This plate closes the underside of a rope-hung painting robot, 20 a year. Positions are x, y from its centre, in mm. It lies under two steel rails at x ±253, inside a body 540 × 2,000, with M5 threads at y 0, ±400 and ±800. Castors bolt through it by M8 on 70 squares centred at (±218, ±945); the outer bolts enter rivet nuts with 15 mm heads. It carries a 6.5 kg compressor on M6 feet 96 × 265 apart about (133, −35), and two light fan boxes on M6 studs at x 63 and 220, y ±480 ±77. An M25 cable gland passes at (215, 601), hose ends up to 25.4 across at (58, 827) and (22, 879), and rope bushes 24 across at (−100, −973) and (45, 973). The lines' weight hangs elsewhere. Rain must drain, and air must get in, but the body is IP23: no solid 12.5 mm across or more may enter.

The castors bolt on through the plate and the lines hang elsewhere, so it carries little more than the compressor, and a flat plate will do. I choose 3 mm aluminium 5052, laser-cut and powder-coated. At 536 × 1,996 mm it weighs under 9 kg, where steel of that thickness would weigh about 25 kg. Laser cutting makes all the different holes in one set-up without tools.

The outer castor holes are 17 mm, to clear the rivet nuts' heads; the inner ones are plain 9 mm. Rail screws get 6.5 mm holes for M5, which takes up the welded frame's tolerance. Hose holes of 32 mm pass the finished hose ends and leave room for a grommet. The rope bushes get 30 mm, so the plate never touches them.

Air comes in through 70 holes of 10 mm, in ten columns and seven rows at 14 mm pitch, and six holes of 8 and 10 mm drain the plate. A single 82 mm opening would give 5,280 mm² of area, and the 70 holes give about 5,500 mm². But that opening would miss IP23, and so would drains of 18 mm: both are wider than 12.5 mm, and a loose part could fall through them from a height. Holes of 10 mm meet IP23, though a part as small as a loose M5 screw can still fall through. I leave out a hatch, which nothing here would use and which would need a lid to meet IP23.

CAD program (FreeCAD, mm):

```python
"""Floor."""

import FreeCAD as App
import Part
from FreeCAD import Vector

LENGTH = 2000
DEPTH = 540
SKIN_T = 2
FLOOR_T = 3
FRAME_X = DEPTH / 2 - SKIN_T
FRAME_Y = LENGTH / 2 - SKIN_T
TUBE_D = 30
INNER_X = FRAME_X - TUBE_D
RAIL_X = FRAME_X - TUBE_D / 2
DECK_SCREWS_Y, DECK_HOLE_D = (-800, -400, 0, 400, 800), 6.5
CLEAR = {3: 3.4, 4: 4.5, 5: 5.5, 6: 6.6, 8: 9, 10: 11, 12: 13}
PORT_Y = 480
# Air holes and drains stay under the 12.5 mm of IP23; the air holes together match one opening of 82 mm
INTAKE_AT, INTAKE_D, INTAKE_PITCH, INTAKE_COLUMNS, INTAKE_ROWS = (128, 183), 10, 14, 10, 7
DRAINS = [(90, -877, 10), (222, 696, 10), *((x, y, 8) for x in (130, 222) for y in (-163, 100))]
GLAND_AT, GLAND_D = (215, 601), 25
RISERS_AT, RISER_D = ((58, 827), (22, 879)), 32
CASTOR_X = 218
CASTOR_Y = 945
CASTOR_HOLES = 70
PLENUM_STUDS = [(x, y) for x in (63, 220) for y in (-77, 77)]
COMPRESSOR_AT = (133, -35)
COMPRESSOR_FEET = (96, 265)
ROPE_Z = 25
SAFETY_X, SAFETY_Y = (-100, 45), FRAME_Y - ROPE_Z
BUSH_HOLE_D = 30


def grid(length, width):
    return [(x * length / 2, y * width / 2) for x in (-1, 1) for y in (-1, 1)]


DECK_SCREWS = [(side * RAIL_X, y) for side in (-1, 1) for y in DECK_SCREWS_Y]
CASTORS = [(a * CASTOR_X, b * CASTOR_Y) for a in (-1, 1) for b in (-1, 1)]
CASTOR_BOLTS = [(x + a, y + b) for x, y in CASTORS for a, b in grid(CASTOR_HOLES, CASTOR_HOLES)]
NUT_BOLTS = [p for p in CASTOR_BOLTS if abs(p[0]) > INNER_X]
PAD_BOLTS = [p for p in CASTOR_BOLTS if abs(p[0]) < INNER_X]
STUDS = [(x, side * PORT_Y + y) for side in (-1, 1) for x, y in PLENUM_STUDS]
MOUNTS = [(COMPRESSOR_AT[0] + x, COMPRESSOR_AT[1] + y) for x, y in grid(*COMPRESSOR_FEET)]
INTAKE = [(INTAKE_AT[0] + INTAKE_PITCH * (column - (INTAKE_COLUMNS - 1) / 2), INTAKE_AT[1] + INTAKE_PITCH * (row - (INTAKE_ROWS - 1) / 2))
          for column in range(INTAKE_COLUMNS) for row in range(INTAKE_ROWS)]
SAFETY_ROPES = [(x, side * SAFETY_Y) for x, side in zip(SAFETY_X, (-1, 1))]

floor = Part.makeBox(2 * FRAME_X, 2 * FRAME_Y, FLOOR_T, Vector(-FRAME_X, -FRAME_Y, 0))
floor = floor.makeFillet(2, [e for e in floor.Edges if abs(e.CenterOfMass.z - FLOOR_T / 2) < 0.01])

holes = []
for places, d in ((DECK_SCREWS, DECK_HOLE_D), (STUDS + MOUNTS, 7), (PAD_BOLTS, CLEAR[8]), (NUT_BOLTS, 17), (INTAKE, INTAKE_D),
                  ([GLAND_AT], GLAND_D + 0.5), (RISERS_AT, RISER_D), (SAFETY_ROPES, BUSH_HOLE_D), *(([(x, y)], d) for x, y, d in DRAINS)):
    for x, y in places:
        holes.append(Part.makeCylinder(d / 2, FLOOR_T + 2, Vector(x, y, -1)))

result = floor.cut(holes)
Part.show(result)
```
